Front side wall of a bottle table in a wet hall, 15 a year. x starts at the outfeed joint, z at the floor; the belt's top is z 960, the far end x 1656.

M8 unless noted:
- cross bars at x 141, 655, 1025, 1450 and guide brackets at x 230, 655, 1025, 1450: z 905 and 930
- nose tube: x 47, z 907 and 932
- corner cleat: x 27, z 766 and 794
- rollers at z 825: x 310 and 500 fixed; 828, 1160, 1492 adjustable in height
- tail roller: x 1571, z 911, 12 mm take-up each way
- 25.4 mm shaft at x 405, z 815: bearing bolts M10, 99 apart, level; gearmotor M10 on a 106 square
- end cover: M5 nuts at x 1635, z 770 to 935, 55 apart
- legs from below at z 745: x 316 and 1540, bolts ±44, 28 inside the face

Loads: half a 117 kg layer; 19 kg gearmotor, 130 N m. Our brake folds 1.25 m.

Nearly everything on this table is located by its side walls, so I want the web's holes cut in one setting. A single sheet of 3 mm 304 is laser-cut and then folded into a channel; stainless because the hall is wet.

The web runs from the legs' seat at z 745 up to belt level at 960. Flanges 45 mm wide turn inwards at top and bottom. They stiffen the sheet, and the lower one takes the leg bolts 28 mm in. Half a layer at mid-span between the legs gives 0.18 kN m. Both flanges are cut through at x 828 for folding, though, and with the load there the web alone, 195 mm deep, bears 0.17 kN m. That is about 9 N/mm² before holes and 11 with the roller slot at the same x; 304 yields above 200.

The brake can't fold 1656 mm in one stroke. Each flange is made in two lengths of 826 mm, with a 4 mm relief between them.

Adjustment is cut into the web: upright slots for three return rollers and a level slot for the tail roller. A 30 mm hole lets the shaft through. The gearmotor's four bolts lie 75 mm from the shaft, so 130 N m puts about 430 N on each.

The part in FreeCAD (millimetres):

```python
"""Table front.

x is 240 less here than in the brief: the outfeed joint is at x = -240. z counts from the floor.
The outer face lies on y = 0, and the flanges turn toward +y.
"""

import math
import FreeCAD as App
import Part
from FreeCAD import Vector

X = Vector(1, 0, 0)
Y = Vector(0, 1, 0)
Z = Vector(0, 0, 1)
BOTH = (-1, 1)
COVER_T, SHEET_T = 1.52, 3.04
BEND_R = {COVER_T: 1.6, SHEET_T: 4}
CLEAR = {4: 4.5, 5: 5.5, 6: 6.6, 8: 9, 10: 11, 12: 13.5}  # ISO 273, medium
CLINCH_HOLE = 6.4
BEARING_BOLTS = 99
EARTH_XS = (200, 2900)
TABLE_EARTH_Z = 905
GEAR_BOLTS = 106
BELT_TOP, SIDE_BOTTOM, SIDE_FLANGE, BRAKE_LENGTH = 960, 745, 45, 1250
MAT_T = 8.7
WEAR_T = 10
BAR_H = 44.45
BAR_TOP = BELT_TOP - MAT_T - WEAR_T - COVER_T
BAR_SCREWS = 25
BAR_Z = BAR_TOP - BAR_H / 2
BAR_SCREW_ZS = [BAR_Z + side * BAR_SCREWS / 2 for side in BOTH]
TABLE_START = -240
TABLE_END = 1416
TAIL_ROLLER_D = 80
TAIL_TAKE_UP = 12
TABLE_DRIVE = (165, 815)
TABLE_TAIL = (1331, BELT_TOP - MAT_T - TAIL_ROLLER_D / 2)
NOSE_X, NOSE_R, NOSE_W = -215, 9.5, 63.5  # where the mat turns down, the radius that it turns on, and the tube
NOSE = (NOSE_X - NOSE_R + NOSE_W / 2, BELT_TOP - MAT_T - NOSE_W / 2)
RETURN_XS, RETURN_Z = (588, 920, 1252), 825
SNUB_XS = [TABLE_DRIVE[0] + side * 95 for side in BOTH]
TABLE_BRACKET_XS = (-10, 415, 785, 1210)
TABLE_BAR_XS = (-99, *TABLE_BRACKET_XS[1:])
LEG_INSET = 28
LEG_HEAD_HOLES = (-44, 44)
LEG_XS = {-1: (76, 1300), 1: (110, 1300)}
CLEAT_Z = 780
CLEAT_HOLES = (-14, 14)
CLEAT_REACH = 27
COVER_SCREW = 24
TAIL_COVER_ZS = (770, 825, 880, 935)
FUNNEL_X = -240
FUNNEL_CORNER = 75


def square(pitch, centre=(0, 0)):
    """The four corners of a square hole pattern."""
    return [(centre[0] + i * pitch / 2, centre[1] + j * pitch / 2) for i in BOTH for j in BOTH]


def bearing_holes(centre):
    """The two bolts of a flange bearing."""
    return [(centre[0] + side * BEARING_BOLTS / 2, centre[1]) for side in BOTH]


def rounds(d, points, way, length):
    """A cylinder from each point."""
    return [Part.makeCylinder(d / 2, length, Vector(*point), way) for point in points]


def slot(centre, along, way, pitch, d, depth):
    """A slot of width d, with pitch between the centres of its round ends."""
    a, b = centre - along * (pitch / 2), centre + along * (pitch / 2)
    tip, across = along * (d / 2), way.cross(along) * (d / 2)
    edges = [
        Part.LineSegment(a - across, b - across).toShape(),
        Part.Arc(b - across, b + tip, b + across).toShape(),
        Part.LineSegment(b + across, a + across).toShape(),
        Part.Arc(a + across, a - tip, a - across).toShape(),
    ]
    return Part.Face(Part.Wire(edges)).extrude(way * depth)


def setback(t):
    """How far the flat ends short of a folded flange's outer face."""
    return BEND_R[t] + t


def flange(middle, out, up, length, t, height):
    """A fold at a flat's edge. middle lies on the flat's outer face."""
    along, outer, inner = out.cross(up), setback(t), BEND_R[t]
    start, c = middle - along * (length / 2), math.sqrt(0.5)

    def at(x, y):
        return start + out * x + up * y

    edges = [
        Part.Arc(at(0, 0), at(outer * c, outer - outer * c), at(outer, outer)).toShape(),
        Part.LineSegment(at(outer, outer), at(outer, height)).toShape(),
        Part.LineSegment(at(outer, height), at(inner, height)).toShape(),
        Part.LineSegment(at(inner, height), at(inner, outer)).toShape(),
        Part.Arc(at(inner, outer), at(inner * c, outer - inner * c), at(0, t)).toShape(),
        Part.LineSegment(at(0, t), at(0, 0)).toShape(),
    ]
    return Part.Face(Part.Wire(edges)).extrude(along * length)


def long_flange(part, middle, out, up, length, t, height):
    """A flange in lengths that the press brake takes, with a relief between them."""
    along, count, relief = out.cross(up), math.ceil(length / BRAKE_LENGTH), math.ceil(t)
    step = (length + relief) / count
    for k in range(1, count):
        part = part.cut(slot(middle + along * (step * (k - count / 2)), out, up, 2, relief, t))
    legs = [
        flange(middle + along * (step * (k - (count - 1) / 2)), out, up, step - relief, t, height)
        for k in range(count)
    ]
    return part.multiFuse(legs).removeSplitter()


side = -1

inward, low, high = Y * -side, SIDE_BOTTOM + setback(SHEET_T), BELT_TOP - setback(SHEET_T)
top_start = TABLE_START if side < 0 else FUNNEL_X + FUNNEL_CORNER  # full length here; side = 1 gives the back wall, whose top flange starts 75 in to let bottles pass


def pierce(d, points):
    """Round holes through the wall, at x and z."""
    return rounds(d, [(x, 0, z) for x, z in points], inward, SHEET_T)


channel = Part.makeBox(
    TABLE_END - TABLE_START, SHEET_T, high - low, Vector(TABLE_START, min(0, inward.y * SHEET_T), low)
)
cuts = [
    *pierce(CLEAR[8], [(x, z) for x in sorted({*TABLE_BAR_XS, *TABLE_BRACKET_XS}) for z in BAR_SCREW_ZS]),
    *pierce(CLEAR[8], [(NOSE[0], NOSE[1] + up * BAR_SCREWS / 2) for up in BOTH]),
    *pierce(CLEAR[8], [*[(x, RETURN_Z) for x in SNUB_XS], *[(TABLE_START + CLEAT_REACH, CLEAT_Z + z) for z in CLEAT_HOLES]]),
    *pierce(CLEAR[10], bearing_holes(TABLE_DRIVE)),
    *pierce(CLINCH_HOLE, [(TABLE_END + setback(COVER_T) - COVER_SCREW, z) for z in TAIL_COVER_ZS]),
    *[slot(Vector(x, 0, RETURN_Z), Z, inward, 50 - CLEAR[8], CLEAR[8], SHEET_T) for x in RETURN_XS],
    slot(Vector(TABLE_TAIL[0], 0, TABLE_TAIL[1]), X, inward, 2 * TAIL_TAKE_UP, CLEAR[8], SHEET_T),
]
if side < 0:
    cuts += pierce(30, [TABLE_DRIVE])
    cuts += pierce(CLEAR[10], square(GEAR_BOLTS, TABLE_DRIVE))
else:
    cuts += pierce(CLEAR[6], [(EARTH_XS[0], TABLE_EARTH_Z)])
channel = channel.cut(cuts)

for start, z, out in ((top_start, high, Z), (TABLE_START, low, Z * -1)):
    middle = Vector((start + TABLE_END) / 2, 0, z)
    channel = long_flange(channel, middle, out, inward, TABLE_END - start, SHEET_T, SIDE_FLANGE)
channel = channel.cut(
    rounds(CLEAR[8], [(leg + x, -side * LEG_INSET, SIDE_BOTTOM) for leg in LEG_XS[side] for x in LEG_HEAD_HOLES], Z, SHEET_T)
)

result = channel
Part.show(result)
```
